- Joins a painting robot's elbow drive to its rolling forearm.
- Datum: on the roll axis, straight above the elbow axis; x forward, y crosswise, z up.
- Elbow reducer: axis at z −155; seat y −43 facing −y, pilot 124, sixteen M6 on 135 mm.
- Elbow motor: same axis, face y 75, pilot 80, four M6 on 100 mm, shaft seal 47 mm.
- Stop arc: on y −72, four M6 at 80.5 mm radius, 12°, 34°, 56° and 78° above forward.
- Roll reducer: seat x 59 facing back, pilot 62, eight M3 on 72 mm.
- Forearm bearing: 120 x 15 mm, rear face x 183, eight M5 on 105 mm; a 12 mm seal in front.
- Tray: z 59, M6 at x 78 and 142, y ±43.
- Rear cap: on x 59, four M4 at y ±53, z −54 and 42.
- Cable hood: on y −68, four M4 at x 92, z −52; x 169, z −53; x 168, z 37; x 125, z 37.
- Gland for the elbow motor's leads: M20 x 1.5 on y 68, at x 90, z −32.
- Cables enter from −y. Grease stays round the elbow gears.
- 412 N·m at the elbow, 170 N·m tilting the bearing.
- 300 yearly.

Two axes cross here at 155 mm, with a greased gear room on one and a dry cable room on the other. A casting forms both rooms with separate cores, so a solid wall keeps them apart. A356 is light, which matters at the end of an arm. At 300 a year, sand patterns pay where a metal die would not.

The elbow barrel is 176 mm across, with a 12 mm wall round the gears. The cable room has walls of about 8 mm and a window on the −y side. A web 92 mm wide ties the barrel to the cable room above it.

Sixteen M6 screws hold the reducer by friction: 16 × 9 kN × 0.15 = 22 kN, against 412 / 0.0675 = 6.1 kN. Their threads are 17 mm deep because aluminium is soft.

Machined faces carry 3 mm of stock. The casting is heat-treated before machining. One 120 mm bore takes both bearing and seal.

The model, in build123d:

```python
"""Elbow housing."""

import math
from functools import cache
from typing import NamedTuple
from build123d import *

ELBOW_DROP = 155  # elbow axis below roll axis
STOCK = 3  # left on cast faces that are machined
DRAFT = 2  # degrees
SLOPE = math.tan(math.radians(DRAFT))
LEAD_IN = 0.5  # chamfer on bores, spigots and shaft ends
PITCH = {3: 0.5, 4: 0.7, 5: 0.8, 6: 1, 8: 1.25, 10: 1.5, 12: 1.75, 16: 2}  # ISO 261 coarse threads
CLEAR = {3: 3.4, 4: 4.5, 5: 5.5, 6: 6.6, 8: 9, 10: 11, 12: 13.5, 16: 18}
MARK_ANGLE = 70
STOPS = {"Shoulder": (81, 95, 25, 225), "Elbow": (64, 88, 10, 45)}  # steel arcs on turret and elbow housing: radii, thickness, middle angle
BARREL_R, BARREL_Y, BARREL_SEAT_Y, BARREL_MOTOR_Y = 88, -72, -43, 75
BACK_X, NOSE_X, NOSE_R = 59, 212, 66
CASING = [(BACK_X - STOCK, 62, -64, 52, 14), (110, 63, -64, 53, 18), (150, 63, -64, 54, 28), (182, 61, -62, 55, 52)]  # x, half width, bottom, top, radius
HOOD = [(80, -64, 14), (180, -64, 14), (180, 48, 14), (118, 48, 14), (80, -22, 14)]  # cable hood's outline
HOOD_SEAT_Y = -68
PAD_Z = 59  # equipment pads on top
RING_X = 183
RING_D = 120
RING_OUTER = 105
TRAY_X = 112


class Servo(NamedTuple):
    square: float
    length: float
    pilot: float
    bolts: float
    screw: int
    flange: float
    shaft: float
    reach: float
    key: float


class Cycloidal(NamedTuple):
    d: float
    pilot: float
    flange: float
    bolts: float
    screw: int
    out_d: float
    out_z: float
    out_bolts: float
    out_screw: int
    spread: float
    module: float


class StrainWave(NamedTuple):
    d: float
    body: float
    bolts: float
    out_d: float
    out_bolts: float
    out_screws: int


SERVO_450 = Servo(90, 122, 80, 100, 6, 10, 16, 28, 5)
RV_40 = Cycloidal(190, 160, 24, 175, 8, 135, 50, 80, 12, 30, 1)
RV_20 = Cycloidal(145, 124, 20, 135, 6, 105, 42, 72, 10, 40, 0.8)
RV_SCREWS = 16
WAVE_17 = StrainWave(80, 62, 72, 46, 27, 6)
SEAL_OD = 47
SEAL_DEPTH = 16


def on_x(x, way=1, y=0, z=0):
    """A plane that looks along way * x; its coordinates are (way * y, z)."""
    return Plane((x, y, z), x_dir=(0, way, 0), z_dir=(way, 0, 0))


def on_y(y, way=-1, x=0, z=0):
    """A plane that looks along way * y; its coordinates are (x, -way * z)."""
    return Plane((x, y, z), x_dir=(1, 0, 0), z_dir=(0, way, 0))


def on_z(z, way=1, x=0, y=0):
    """A plane that looks along way * z; its coordinates are (x, way * y)."""
    return Plane((x, y, z), x_dir=(1, 0, 0), z_dir=(0, 0, way))


def polar(r, angle):
    return r * math.cos(math.radians(angle)), r * math.sin(math.radians(angle))


def on_rim(plane, r, angle):
    """A plane that looks outward from a circle of radius r."""
    spot = plane.from_local_coords((*polar(r, angle), 0))
    return Plane(spot, x_dir=plane.z_dir, z_dir=spot - plane.origin)


def ring(d, count, start=None):
    start = 180 / count if start is None else start
    return [polar(d / 2, start + 360 * k / count) for k in range(count)]


def grid(us, vs):
    return [(u, v) for k, u in enumerate(us) for v in (vs if k % 2 == 0 else vs[::-1])]


def outline(points, plane=Plane.XY):
    """A sketch through (u, v) or (u, v, corner radius)."""
    with BuildSketch(plane, mode=Mode.PRIVATE) as sketch:
        Polygon(*[p[:2] for p in points], align=None)
        for u, v, radius in (p for p in points if len(p) == 3 and p[2]):
            fillet(sketch.vertices().sort_by_distance((u, v, 0))[0], radius)
    return sketch.sketch


def oblong(u0, u1, v0, v1, r=0):
    return [(u0, v0, r), (u1, v0, r), (u1, v1, r), (u0, v1, r)]


def drafted(half, v0, v1, r0, r1):
    """A rounded section, half wide each way, whose ends fall away from the parting at u = 0."""
    fall = half * SLOPE
    return [(0, v0), (half, v0 + fall, r0), (half, v1 - fall, r1), (0, v1), (-half, v1 - fall, r1), (-half, v0 + fall, r0)]


def prism(points, plane, amount, taper=0, both=False, mode=Mode.ADD):
    extrude(outline(points, plane), amount, dir=plane.z_dir, taper=taper, both=both, mode=mode)


def revolved(profile, plane=Plane.XY, mode=Mode.ADD):
    """Revolves (radius, height) or (radius, height, corner radius) about the plane's normal."""
    section = outline(profile, Plane(plane.origin, x_dir=plane.x_dir, z_dir=-plane.y_dir))
    revolve(section, Axis(plane.origin, plane.z_dir), mode=mode)


def rod(d, start, end, plane=Plane.XY, points=((0, 0),), mode=Mode.ADD):
    with Locations(*[plane.location * Pos(u, v, (start + end) / 2) for u, v in points]):
        Cylinder(d / 2, abs(end - start), mode=mode)


def boss(d, start, end, plane, edge=0, mode=Mode.ADD):
    """A cast boss, d across at its end."""
    revolved([(0, start), (d / 2 + abs(end - start) * SLOPE, start), (d / 2, end, edge), (0, end)], plane, mode)


def blend(builder, radius, keep=lambda edge: True):
    """Rounds the seam between the last feature and what was there."""
    fillet(builder.edges(Select.NEW).filter_by(keep), radius)


class Facing(NamedTuple):
    """A machined face: area is (inner radius, outer radius) or (u0, u1, v0, v1)."""

    name: str
    plane: Plane
    area: tuple

    def cut(self):
        if len(self.area) == 2:
            revolved(oblong(*self.area, 0, STOCK + 1), self.plane, Mode.SUBTRACT)
        else:
            prism(oblong(*self.area), self.plane, STOCK + 1, mode=Mode.SUBTRACT)


class Bore(NamedTuple):
    """A stepped bore: (diameter, depth from the face, diameter as cored), the widest first."""

    name: str
    plane: Plane
    steps: list
    lead_in: tuple = (0,)  # the steps whose mouths are chamfered
    above: float = 0  # how far the first step also clears what stands over the face

    def cut(self):
        profile, top = [(0, self.above)], self.above
        for k, (d, depth, _) in enumerate(self.steps):
            profile += [(d / 2 + LEAD_IN, top), (d / 2, top - LEAD_IN)] if k in self.lead_in else [(d / 2, top)]
            profile.append((d / 2, top := -depth))
        revolved(profile + [(0, top)], self.plane, Mode.SUBTRACT)


class Holes(NamedTuple):
    """Holes into a face: drilled, reamed or tapped, with a counterbore (diameter, depth) if sink is given."""

    name: str
    plane: Plane
    points: list
    d: float
    depth: float
    kind: str = "drill"
    through: bool = False
    sink: tuple = ()
    fine: float = 0

    @property
    def pitch(self):
        return self.fine or PITCH[self.d]

    @property
    def drill(self):
        return round(self.d - self.pitch, 2) if self.kind == "tap" else self.d - 0.2 if self.kind == "ream" else self.d

    @property
    def drill_depth(self):
        return self.depth + (0 if self.through or self.kind == "drill" else 2.5 * self.pitch if self.kind == "tap" else 1)

    def cut(self):
        rod(self.d, -self.depth, 1, self.plane, self.points, Mode.SUBTRACT)
        if self.drill_depth > self.depth:
            rod(self.drill, -self.drill_depth, 0, self.plane, self.points, Mode.SUBTRACT)
        if self.sink:
            rod(self.sink[0], -self.sink[1], 0.5, self.plane, self.points, Mode.SUBTRACT)

    def places(self, lift=0):
        """Where its screws stand, with their heads lift over the face."""
        return [self.plane.location * Pos(u, v, lift) for u, v in self.points]

    def threads(self):
        return [{"male": False, "d": self.d, "pitch": self.pitch, "from": list(a.position), "to": list(b.position)} for a, b in zip(self.places(), self.places(-self.depth))]


def tapped(name, plane, points, d, depth, through=False, fine=0):
    return Holes(name, plane, points, d, depth, "tap", through, fine=fine)


def clearance(name, plane, points, screw, depth, sink=()):
    return Holes(name, plane, points, CLEAR[screw], depth, through=True, sink=sink)


def zero_mark(plane):
    """A drilled dot; it stands beside its fellow on the next link when their axis is at 0"""
    return Holes("zero mark", plane, [(0, 0)], 2, 1.5)


def machine(*features):
    for feature in features:
        feature.cut()


def motor_seat(plane, servo):
    """The pilot recess, seal seat and screw holes of a main motor."""
    return (Bore("motor pilot and seal seat", plane, [(servo.pilot, 4, 34), (SEAL_OD, SEAL_DEPTH, 34), (40, 23, 34)], (0, 1)),
            tapped("motor screws", plane, ring(servo.bolts, 4), servo.screw, 2 * servo.screw))


STOP_SCREWS = {"Shoulder": (8, [polar(RV_40.bolts / 2, k * 180 / RV_SCREWS) for k in (-3, -1, 1, 3)]), "Elbow": (6, [polar(80.5, k * 11) for k in (-3, -1, 1, 3)])}
STOP_HOLES = {joint: clearance("stop screws", on_z(STOPS[joint][2]), points, d, STOPS[joint][2]) for joint, (d, points) in STOP_SCREWS.items()}
STOP_HOLES["Elbow"] = STOP_HOLES["Elbow"]._replace(sink=(11, 5))
BARREL, BARREL_BACK = on_y(0, 1, 0, -ELBOW_DROP), on_y(BARREL_MOTOR_Y, 1, 0, -ELBOW_DROP)
CAP_POINTS = grid((-53, 53), (-54, 42))
HOOD_POINTS = [(92, -52), (169, -53), (168, 37), (125, 37)]
TRAY_POINTS = grid((78 - TRAY_X, 142 - TRAY_X), (-43, 43))
HOOD_WINDOW = [(98, -48, 12), (162, -48, 12), (162, 31, 12), (116, 31, 12), (90, -18, 12)]
CHAMBER_X = BACK_X + 10
CASING_MOUTH = Facing("barrel mouth", on_y(BARREL_Y, -1, 0, -ELBOW_DROP), (68, BARREL_R))
CASING_MOTOR_FACE = Facing("motor face", BARREL_BACK, (0, 64))
CASING_BACK = Facing("roll drive seat", on_x(BACK_X, -1), (-64, 64, -65, 54))
CASING_NOSE = Facing("nose", on_x(NOSE_X), (50, NOSE_R + 1))
CASING_SIDE = Facing("hood seat", on_y(HOOD_SEAT_Y), (76, 184, -68, 52))
CASING_TOP = Facing("equipment pads", on_z(PAD_Z), (64, 156, -56, 56))
CASING_SEAT = Bore("reducer seat and pilot", CASING_MOUTH.plane, [(150, BARREL_SEAT_Y - BARREL_Y, 116), (RV_20.pilot, BARREL_SEAT_Y - BARREL_Y + 13, 116)], (0, 1))
CASING_WAVE = Bore("roll reducer pilot", CASING_BACK.plane, [(WAVE_17.body, 11, 56)])
CASING_RING = Bore("bearing and seal seat", CASING_NOSE.plane, [(RING_D, NOSE_X - RING_X, 90)])
CASING_REDUCER = tapped("reducer screws", on_y(BARREL_SEAT_Y, -1, 0, -ELBOW_DROP), ring(RV_20.bolts, RV_SCREWS), 6, 17)
CASING_MOTOR_SEAT, CASING_MOTOR = motor_seat(BARREL_BACK, SERVO_450)
CASING_ROLL = tapped("roll drive screws", CASING_BACK.plane, ring(WAVE_17.bolts, 8), 3, 10, through=True)
CASING_CAP = tapped("cap screws", CASING_BACK.plane, CAP_POINTS, 4, 10)
CASING_LEADS = Holes("way for the roll motor's leads", CASING_BACK.plane, [(30, -41)], 16, 11, through=True)
CASING_BEARING = tapped("bearing screws", on_x(RING_X), ring(RING_OUTER, 8), 5, 12)
CASING_HOOD = tapped("hood screws", CASING_SIDE.plane, HOOD_POINTS, 4, 9)
CASING_TRAY = tapped("equipment screws", on_z(PAD_Z, x=TRAY_X), TRAY_POINTS, 6, 10)
CASING_GLAND = tapped("lead gland", on_y(68, 1, 90, -32), [(0, 0)], 20, 20, True, 1.5)
CASING_SADDLE = tapped("saddle screw", on_y(50, -1, 114, -2), [(0, 0)], 4, 7.5)
CASING_FIXTURE = Holes("fixture screws", on_y(-46), [(100, -112), (128, -84)], 7, 92, through=True)  # plugged after machining
CASING_GREASE = [tapped("grease port", on_rim(BARREL.offset(20), BARREL_R - 0.4, a), [(0, 0)], 10, 13, True, 1) for a in (60, -135)]
CASING_STOP = tapped("stop screws", Plane(CASING_MOUTH.plane.location * Rot(0, 0, STOPS["Elbow"][3])), STOP_HOLES["Elbow"].points, 6, 17)
CASING_MOUNTS = tapped("accessory screws", on_y(-50), [(92, -86), (110, -86)], 6, 10)
CASING_ZEROS = [zero_mark(on_rim(CASING_MOUTH.plane.offset(-5), BARREL_R - 1.8, MARK_ANGLE)), zero_mark(on_y(-NOSE_R, x=NOSE_X - 4))]


@cache
def elbow_housing_shape():
    with BuildPart() as housing:
        prism([(20, -120, 8), (70, -205, 8), (182, -52, 8), (68, -52, 8)], on_y(0), 46, taper=DRAFT, both=True)  # web
        fillet(housing.edges().group_by(Axis.Y)[0] + housing.edges().group_by(Axis.Y)[-1], 6)
        top = BARREL_MOTOR_Y + STOCK
        revolved([(0, BARREL_Y - STOCK), (BARREL_R - 2, BARREL_Y - STOCK), (BARREL_R, 0), (BARREL_R - 1.5, top - 7, 9), (62, top - 7, 2), (61.5, top), (0, top)], BARREL)
        blend(housing, 5)
        loft([outline(drafted(half, low, high, r, r), on_x(x)) for x, half, low, high, r in CASING])
        revolved([(0, 170), (50, 172), (NOSE_R, 180, 5), (NOSE_R, NOSE_X + STOCK), (0, NOSE_X + STOCK)], on_x(0))
        prism(HOOD, on_y(-40), -40 - HOOD_SEAT_Y + STOCK, taper=1.2)
        for x in {u + TRAY_X for u, _ in TRAY_POINTS}:
            prism(oblong(x - 11, x + 11, 20, PAD_Z + STOCK, 3), on_y(0), 52, taper=1.5, both=True)
        boss(32, -12, 0, CASING_GLAND.plane)
        for place in CASING_MOUNTS.places():
            boss(14, -6, 0, Plane(place), 1.5)
    return housing.part


@cache
def elbow_housing_rooms():
    """The cable chamber round the roll shaft, and the elbow's gear room."""
    with BuildPart() as chamber:
        loft([outline(oblong(-55, 55, -56, 44, r), on_x(x)) for x, r in ((CHAMBER_X, 22), (165, 40))])
        revolved([(0, BACK_X - 10), (28, BACK_X - 10), (28, 140), (45, 170), (45, RING_X + STOCK), (57, RING_X + STOCK), (57, NOSE_X + 10), (0, NOSE_X + 10)], on_x(0))
        prism(HOOD_WINDOW, on_y(-20), 58)
        prism([(76, -50), (76, -96, 6), (95, -152, 5), (158, -66, 6), (158, -50)], on_y(0), 30, both=True)
        boss(32, -8, 0, CASING_SADDLE.plane, mode=Mode.SUBTRACT)
    with BuildPart() as gears:
        seat, wall = BARREL_SEAT_Y - STOCK, BARREL_MOTOR_Y - 22
        revolved([(0, BARREL_Y - 10), (72, BARREL_Y - 10), (72, seat), (58, seat), (58, -19), (76, -15, 6), (76, wall, 8), (17, wall), (17, BARREL_MOTOR_Y + 10), (0, BARREL_MOTOR_Y + 10)], BARREL)
    return chamber.part, gears.part


with BuildPart() as housing:
    add(elbow_housing_shape())
    add(elbow_housing_rooms(), mode=Mode.SUBTRACT)
    machine(CASING_MOUTH, CASING_MOTOR_FACE, CASING_BACK, CASING_NOSE, CASING_SIDE, CASING_TOP, CASING_SEAT, CASING_MOTOR_SEAT, CASING_WAVE, CASING_RING)
    machine(CASING_REDUCER, CASING_MOTOR, CASING_ROLL, CASING_CAP, CASING_LEADS, CASING_BEARING, CASING_HOOD, CASING_TRAY, CASING_GLAND, CASING_SADDLE, CASING_FIXTURE, *CASING_GREASE)
    machine(CASING_STOP, CASING_MOUNTS, *CASING_ZEROS)

result = housing.part
```
